- Base of a hand-held crank generator: it carries the dynamo, two gear spindles and two terminals, and takes the handle.
- Datum: dynamo axis and this part's outer face; y up, z inward.
- Dynamo: 21 mm can outside, front boss 6.15 mm, 8 mm pinion passing inward.
- Spindles, 2 mm: at (−7.83, −13.55), foot at z 4, gear from 9.5; at (7.83, −13.55), foot at z 2, gear from 5.8. Each gear begins with a wheel 26.2 mm across and 2.2 mm thick.
- The opposite plate has 5.45 mm sockets ending at z 14, at (±19, 13), (±19, −48) and (0, −33), for 2.3 mm screws.
- A gear cover, pressed on the opposite plate, has its near face at z 12.1. This part backs it above the pinion.
- Brass eyelets, 4 mm, 4.5 mm grip, at (±14, −33) outside.
- Cable clamp screws, 2.3 mm, at (±9, −48).
- The handle's two halves close sideways round the can, with an inner lip 23.55 mm across and 2.05 mm thick; beyond the lip they are 25.4 mm wide inside. It mustn't pull off or turn under 0.35 N m.
- 50,000 a year.

So many features on two faces call for one moulding, in ABS: a 2 mm plate, 48 by 71 mm, just enclosing the corner screws.

Inside stand five 5.4 mm pillars up to z 14, where the sockets end, and two tubes for the spindles. Each tube stops 0.2 mm short of its gear, so its end is the gear's thrust face. The tall tube is cut away where the neighbouring gear passes.

Outside, a ring 6 mm deep seats the dynamo, with a bore of 21.25 mm at its mouth. Four lugs, 7 mm wide, hold the handle's lip. Behind each one a curved window lets the mould's core reach its underside, so no slide is needed. A 2 mm key stops the handle turning: 0.35 N m at about 14 mm is 25 N.

The terminals are hollow posts 7 mm high, each with an inner step under which the eyelet is clinched. An 8.8 mm hole passes the pinion.

The part in CadQuery (millimetres):

```python
"""Motor plate."""

from math import cos, radians, sin, tan
import cadquery as cq

WALL = 1.5
FINE_DRAFT = 0.6
SHUT_DRAFT = 3
LEAD_IN, ROOT_R = 0.3, 0.4
PILOT_D = 1.8
BOSS_D = 5.4
EYELET_D = 4
EYELET_GRIP = 4.5
CLINCH_D = 4.7
POST_D, POST_H = 6.8, 7
PLATE_W, PLATE_L, PLATE_T, PLATE_R = 48, 71, 2, 5
PLATE_TOP = 18
TERMINAL_X, TERMINAL_Y = 14, -33
CORNER_X, TOP_Y, BOTTOM_Y = PLATE_W / 2 - PLATE_R, PLATE_TOP - PLATE_R, PLATE_TOP - PLATE_L + PLATE_R
PILLARS = [(x, y) for x in (-CORNER_X, CORNER_X) for y in (TOP_Y, BOTTOM_Y)] + [(0, TERMINAL_Y)]
PILLAR_Z = 14
GENERATOR_POSTS = [(-TERMINAL_X, TERMINAL_Y), (TERMINAL_X, TERMINAL_Y)]
CLAMP_X = 9
CLAMP_BOSS_Z = 8.5
CLAMP_SCREWS = [(-CLAMP_X, BOTTOM_Y), (CLAMP_X, BOTTOM_Y)]
SEAT_D, SEAT_H, SEAT_BORE = 23.4, 6, 21.25
LUG_W, LUG_IN, LUG_OUT, LUG_Z, LUG_T = 7, 11.5, 12.6, -2.3, 2  # four, each behind a curved window; they hold the handle on
KEY_W, KEY_R, KEY_H = 2, 16, 4.8  # stops the handle turning
GUARD_D, GUARD_FROM = 18, 3.5
MODULE = 0.7
WHEEL_TEETH = 36
PINION_TEETH = 9
CENTRES = MODULE * (WHEEL_TEETH + PINION_TEETH) / 2 - 0.1  # the load parts the gears again by their play on the spindles
GEAR_2_WAY, GEAR_3_WAY = 240, 300
GEAR_2 = (CENTRES * cos(radians(GEAR_2_WAY)), CENTRES * sin(radians(GEAR_2_WAY)))
GEAR_3 = (CENTRES * cos(radians(GEAR_3_WAY)), CENTRES * sin(radians(GEAR_3_WAY)))
END_PLAY = 0.2
GEAR_2_Z = 9.5
GEAR_3_Z = 5.8
PIN_HOLE = 2.15
PIN_2_Z = 4
PIN_3_Z = 2
COVER_Z = 12.1
COVER_HOLE_D = 8.8
NECK_D = 28


def peg(d, z0, z1, at=((0, 0),), draft=FINE_DRAFT):
    """Round bosses or holes, d across at z0, that narrow toward z1."""
    high = abs(z1 - z0)
    way = cq.Vector(0, 0, 1 if z1 > z0 else -1)
    cone = cq.Solid.makeCone(d / 2, d / 2 - high * tan(radians(draft)), high, cq.Vector(0, 0, 0), way)
    return (
        cq.Workplane("XY", origin=(0, 0, z0))
        .pushPoints(list(at))
        .eachpoint(lambda loc: cone.moved(loc), True)
    )


def lead_in(d, z, way, at=((0, 0),)):
    """The chamfer at the mouth of a hole that runs from z up (way 1) or down (-1)."""
    return peg(d + 2 * LEAD_IN, z, z + way * LEAD_IN, at, 45)


def pilot(part, z0, z1, at):
    """Holes in which the screws form their threads."""
    return part.cut(peg(PILOT_D, z0, z1, at)).cut(lead_in(PILOT_D, z0, 1 if z1 > z0 else -1, at))


def drafted(width, length, z0, z1, at=(0, 0), draft=FINE_DRAFT):
    """A block, width by length at z0, that narrows toward z1."""
    less = abs(z1 - z0) * tan(radians(draft))
    return (
        cq.Workplane("XY", origin=(*at, z0))
        .rect(width, length)
        .workplane(offset=z1 - z0)
        .rect(width - 2 * less, length - 2 * less)
        .loft(ruled=True)
    )


def blend_roots(part, z):
    """Rounds the feet of all that stands on the large flat face at height z."""
    level = part.faces("|Z").filter(lambda f: abs(f.Center().z - z) < 0.01)
    face = level.sort(lambda f: f.Area())[-1].val()
    return part.newObject([edge for foot in face.innerWires() for edge in foot.Edges()]).fillet(ROOT_R)


def terminal_posts(part, z0, way, through, at):
    """Hollow posts, each with a step under which its eyelet is clinched."""
    tip = z0 + way * POST_H
    return (
        part.union(peg(POST_D, z0, tip, at))
        .cut(peg(CLINCH_D + 0.2, through, tip - way * EYELET_GRIP, at))
        .cut(peg(EYELET_D + 0.2, tip, z0, at))
        .cut(lead_in(EYELET_D + 0.2, tip, -way, at))
    )


def lug_cross(width, z0, z1, draft):
    return drafted(2 * NECK_D, width, z0, z1, draft=draft).union(drafted(width, 2 * NECK_D, z0, z1, draft=draft))


def lug_windows():
    """The steel that reaches through the motor plate to form the lugs' undersides."""
    return (
        peg(2 * LUG_OUT + 0.6, LUG_Z, PLATE_T, draft=-SHUT_DRAFT)
        .cut(peg(2 * LUG_IN, LUG_Z, PLATE_T, draft=SHUT_DRAFT))
        .intersect(lug_cross(LUG_W + 0.4, LUG_Z, PLATE_T, -SHUT_DRAFT))
    )


# arch over the pinion, which backs the gear cover
guard = (
    peg(GUARD_D, PLATE_T, COVER_Z)
    .cut(peg(GUARD_D - 2 * WALL + 0.2, COVER_Z, PLATE_T))
    .intersect(drafted(2 * GUARD_D, GUARD_D, PLATE_T, COVER_Z, (0, GUARD_FROM + GUARD_D / 2)))
)

plate = (
    cq.Workplane("XY")
    .center(0, PLATE_TOP - PLATE_L / 2)
    .rect(PLATE_W, PLATE_L)
    .extrude(PLATE_T)
    .edges("|Z")
    .fillet(PLATE_R)
    .union(guard)
    .union(peg(BOSS_D, PLATE_T, PILLAR_Z, PILLARS))
)
plate = pilot(plate, PILLAR_Z, PLATE_T + 1, PILLARS)
plate = (
    plate.union(peg(6, PLATE_T, GEAR_2_Z - END_PLAY, [GEAR_2]))  # tall tube, relieved for the wheel beside it
    .cut(peg(MODULE * (WHEEL_TEETH + 2) + 0.3, GEAR_2_Z - END_PLAY, GEAR_3_Z - 0.5, [GEAR_3]))
    .union(peg(5, PLATE_T, GEAR_3_Z - END_PLAY, [GEAR_3]))  # short tube
)
for at, top, floor in ((GEAR_2, GEAR_2_Z, PIN_2_Z), (GEAR_3, GEAR_3_Z, PIN_3_Z)):
    plate = plate.cut(peg(PIN_HOLE, top, floor, [at]))
plate = plate.union(peg(BOSS_D, PLATE_T, CLAMP_BOSS_Z, CLAMP_SCREWS))
plate = blend_roots(plate, PLATE_T)
plate = pilot(plate, 0, CLAMP_BOSS_Z, CLAMP_SCREWS)
plate = terminal_posts(plate, 0, -1, PLATE_T, GENERATOR_POSTS)

# motor seat, with a key and four lugs for the handle
lugs = peg(2 * LUG_OUT, LUG_Z, LUG_Z - LUG_T).intersect(lug_cross(LUG_W, LUG_Z, LUG_Z - LUG_T, FINE_DRAFT))
plate = (
    plate.union(peg(SEAT_D, 0, -SEAT_H))
    .union(drafted(KEY_W, KEY_R, 0, -KEY_H, (0, -KEY_R / 2)))
    .union(lugs)
    .cut(lug_windows())
    .cut(peg(SEAT_BORE, -SEAT_H, 0))
    .cut(lead_in(SEAT_BORE, -SEAT_H, 1))
    .cut(cq.Workplane("XY").circle(COVER_HOLE_D / 2).extrude(PLATE_T))  # the pinion passes
)

result = plate
```
